A gear hobbing machine has two exchangeable heads, each with its own 44 kW flange motor. This shaft brings the motor's torque to the first gear stage. Datum: the middle of the gear mesh, positive toward the motor.

- Motor: shaft 55 x 110 with a 16 mm key, from its flange face at 361.75 inward. Its own bearing locates the rotor, so the joint must let it grow lengthwise.
- 1,000 to 2,000 rpm, both ways; 44,000 W / 104.7 rad/s = 420 N m.
- Driven wheel: 66 teeth, module 5, 70 wide, centre distance 215.
- Two taper roller bearings 30216 (80 x 140 x 28.25), their inner rings seated at ±275.75.
- A seal for an 80 shaft runs at 330 to 340.
- Sprayed with oil, two shifts a day.
- 12 a year.

The centre distance leaves 20 teeth for the pinion, with a root circle of 87.5. A separate gear on an 80 shaft would have 3.75 mm of rim, less than its 5.4 keyway. So the teeth are hobbed on the shaft itself, which is turned from 16MnCr5, case-hardened, and ground on its journals and bore.

Beside the teeth the shaft is 82, below their root, so the hob runs out freely. That would give the bearings a shoulder of only 1 mm, so a collar of 92 stands at each seat. Its 1 mm chamfer leaves a flat face up to 90, the shoulder that a 30216 needs. A collar of 89 would be too low: its face would end at 87, and the inner ring's corner, at least 2.5 mm, would take all but 1 mm of that.

The motor's shaft enters a bore 106 deep, with 4 mm free behind its end. The bore is 0.05 larger than the motor's shaft, which slides in greased. Its keyway is sunk, since a broach can't pass a blind bore. The thinnest wall over it is 5 mm; even a tube 80/70 with that wall all round sees only 10 MPa of shear at 420 N m.

The part in build123d (millimetres):

```python
"""Input shaft."""

import math
from build123d import *

def row(first, last, count):
    return [first + (last - first) * k / (count - 1) for k in range(count)]


def both(half):
    return (-half, half)


CUT = Mode.SUBTRACT
SIDES = (-1, 1)
EAST = (1, 0, 0)
NORTH = (0, 1, 0)
UP = (0, 0, 1)
KEYWAY = {24: (8, 4, 3.3), 32: (10, 5, 3.3), 35: (10, 5, 3.3), 42: (12, 5, 3.3), 55: (16, 6, 4.3), 80: (22, 9, 5.4), 100: (28, 10, 6.4)}  # DIN 6885: width, depth in shaft, in hub
SUNK_CORNER = 2.75
LEAD_IN, SHOULDER_R = 1, 1  # on turned edges; in the corners of hardened pieces
TIGHT = 0.02
TAPER = {30208: (40, 80, 19.75, 18, 16, 0.42), 30210: (50, 90, 21.75, 20, 17, 0.54), 30212: (60, 110, 23.75, 22, 19, 0.9), 30216: (80, 140, 28.25, 26, 22, 1.6), 30220: (100, 180, 37, 34, 29, 3.7),
         30313: (65, 140, 36, 33, 28, 2.4), 32310: (50, 110, 42.25, 40, 33, 1.9)}
PRESSURE_ANGLE = math.radians(20)
HOB_TIP = 0.2
PLAY = 0.05
STAGES = ((5, 20, 66), (6, 21, 60), (8, 19, 25))  # module and teeth; the last stage runs through an idler of 25
STAGE_Y = (both(35), (-175, -85), (88, 178))
HEAD_Y = 330
NOSE_Y = 250
SHAFT_D = 80
CAP_DEEP = 26
UPPER_SEAT, LOWER_SEAT = (half - CAP_DEEP - TAPER[30216][2] for half in (HEAD_Y, NOSE_Y))  # the inner rings bear here
MOTOR_RING_T = 31.75
MOTOR_SOCKET = 106


def raised(places, by):
    return [place * Pos(0, 0, by) for place in places]


def outline(corners):
    """A face through the corners (u, v), or (u, v, radius) where they are rounded."""
    points, ends = [Vector(*corner[:2]) for corner in corners], []
    for k, corner in enumerate(corners):
        here, radius = points[k], corner[2] if len(corner) > 2 else 0
        back, ahead = (points[k - 1] - here).normalized(), (points[(k + 1) % len(points)] - here).normalized()
        half = math.radians(back.get_angle(ahead)) / 2
        reach = radius / math.tan(half)
        ends.append((here + back * reach, here + (back + ahead).normalized() * (radius / math.sin(half) - radius) if radius else None, here + ahead * reach))
    edges = []
    for k, (start, middle, end) in enumerate(ends):
        if (start - ends[k - 1][2]).length > 1e-6:
            edges.append(Edge.make_line(ends[k - 1][2], start))
        if middle is not None:
            edges.append(Edge.make_three_point_arc(start, middle, end))
    return Face(Wire(edges))


def oblong(us, vs, radius=0):
    return [(us[0], vs[0], radius), (us[1], vs[0], radius), (us[1], vs[1], radius), (us[0], vs[1], radius)]


def prism(axis, section, span, mode=Mode.ADD):
    """Extrudes a section along "x" (drawn in y, z), "y" (x, z) or "z" (x, y) over the span."""
    low, high = sorted(span)
    plane, way = {"x": (Plane.YZ.offset(low), EAST), "y": (Plane.XZ.offset(-low), NORTH), "z": (Plane.XY.offset(low), UP)}[axis]
    add(Solid.extrude(plane * (outline(section) if isinstance(section, list) else section), Vector(way) * (high - low)), mode=mode)


def rod(places, d, span, mode=Mode.ADD):
    """A cylinder over the span of each place's z axis."""
    with Locations(*raised(places if isinstance(places, list) else [places], sum(span) / 2)):
        Cylinder(d / 2, abs(span[1] - span[0]), mode=mode)


def bore(places, d, span):
    rod(places, d, span, CUT)


def turned(profile, mode=Mode.ADD):
    """Revolves a profile (radius, z) about z."""
    add(Solid.revolve(Plane.XZ * outline(profile), 360, Axis.Z), mode=mode)


def stepped(start, *steps, hole=0):
    """A shaft or sleeve along z from start, in steps (diameter, z of its end)."""
    profile = [(hole / 2, start)]
    for d, end in steps:
        profile += [(d / 2, profile[-1][1]), (d / 2, end)]
    turned([*profile, (hole / 2, profile[-1][1])])


def turned_edges(piece, inner):
    """The full circles about z: the corners at its shoulders, or its outer edges."""
    return [edge for edge in piece.edges().filter_by(GeomType.CIRCLE) if edge.is_closed and edge.arc_center.cross(Vector(UP)).length < 1e-6 and edge.is_interior == inner]


def lead_ins(piece):
    chamfer(turned_edges(piece, False), LEAD_IN)


def round_shoulders(piece):
    fillet(turned_edges(piece, True), SHOULDER_R)


def sunk_keyway(d):
    return oblong(both(KEYWAY[d][0] / 2), (0, d / 2 + KEYWAY[d][2] + SUNK_CORNER), SUNK_CORNER)


def socket_keyway(d, mouth, floor):
    """In a blind bore: its corners are round above the key, and it ends short of the floor's radius."""
    prism("z", sunk_keyway(d), (mouth, floor + math.copysign(2 * SHOULDER_R, mouth - floor)), CUT)


def flank_angle(r, pitch, teeth, backlash):
    """Half the angle that an involute tooth takes up at that radius."""
    roll = math.acos(min(pitch * math.cos(PRESSURE_ANGLE) / r, 1))
    return math.pi / teeth / 2 - backlash / pitch / 2 + math.tan(PRESSURE_ANGLE) - PRESSURE_ANGLE - math.tan(roll) + roll


def gear_section(module, teeth, backlash, addendum=1, dedendum=1.25, fine=False):
    """Involute teeth with the root that a hob's rounded tip leaves, the first on +x. On fine teeth, root and flank are an arc each."""
    pitch, step, angle, nose = module * teeth / 2, 2 * math.pi / teeth, PRESSURE_ANGLE, HOB_TIP * module
    tip, deep = pitch + addendum * module, dedendum * module - nose
    corner = step * pitch / 4 + backlash / 2 - deep * math.tan(angle) - nose / math.cos(angle)

    def on_root(slope):
        rolled = deep / math.tan(slope)
        along, out = rolled + nose * math.cos(slope), pitch - deep - nose * math.sin(slope)
        return math.hypot(along, out), step / 2 - math.atan2(along, out) + (rolled - corner) / pitch

    def point(r, turn):
        return Vector(r * math.cos(turn), r * math.sin(turn))

    def flank(through, way):
        return [Edge.make_three_point_arc(*[through[k] for k in arc[::way]]) for arc in ((0, 3, 5), (5, 9, 13))[::way]] if fine else [Edge.make_spline(through[::way])]

    side, edges = [on_root(angle + (math.pi / 2 - angle) * share ** 2) for share in row(1, 0, 7)[:-1]], []
    side += [(r, flank_angle(r, pitch, teeth, backlash)) for r in row(side[-1][0], tip, 9)[1:]]
    root, foot = side[0]
    for here in row(0, 2 * math.pi - step, teeth):
        rising, falling = ([point(r, here + way * half) for r, half in side] for way in SIDES)
        edges += [*flank(rising, 1), Edge.make_three_point_arc(rising[-1], point(tip, here), falling[-1]), *flank(falling, -1),
                  Edge.make_three_point_arc(falling[0], point(root, here + step / 2), point(root, here + step - foot))]
    return Face(Wire(edges))


def spur_teeth(module, teeth, span, hub):
    """A toothed rim round a hub or shaft, from that diameter outward."""
    prism("z", Face(gear_section(module, teeth, 0.03 * module).outer_wire(), [Wire.make_circle(hub / 2)]), span)


end = HEAD_Y + MOTOR_RING_T - 8
with BuildPart() as shaft:
    stepped(CAP_DEEP - HEAD_Y, (SHAFT_D + TIGHT, -UPPER_SEAT), (82, UPPER_SEAT), (SHAFT_D + TIGHT, end))
    rod([Pos(0, 0, z) for z in both(UPPER_SEAT - 15)], 92, both(15))  # the bearings' shoulders, flat up to 90
    bore(Pos(), 55 + TIGHT + PLAY, (end, end - MOTOR_SOCKET))  # the motor's shaft slides in, greased, and is free to grow
    lead_ins(shaft)
    spur_teeth(*STAGES[0][:2], STAGE_Y[0], SHAFT_D)
    round_shoulders(shaft)
    socket_keyway(55, end, end - MOTOR_SOCKET)

result = shaft.part
```
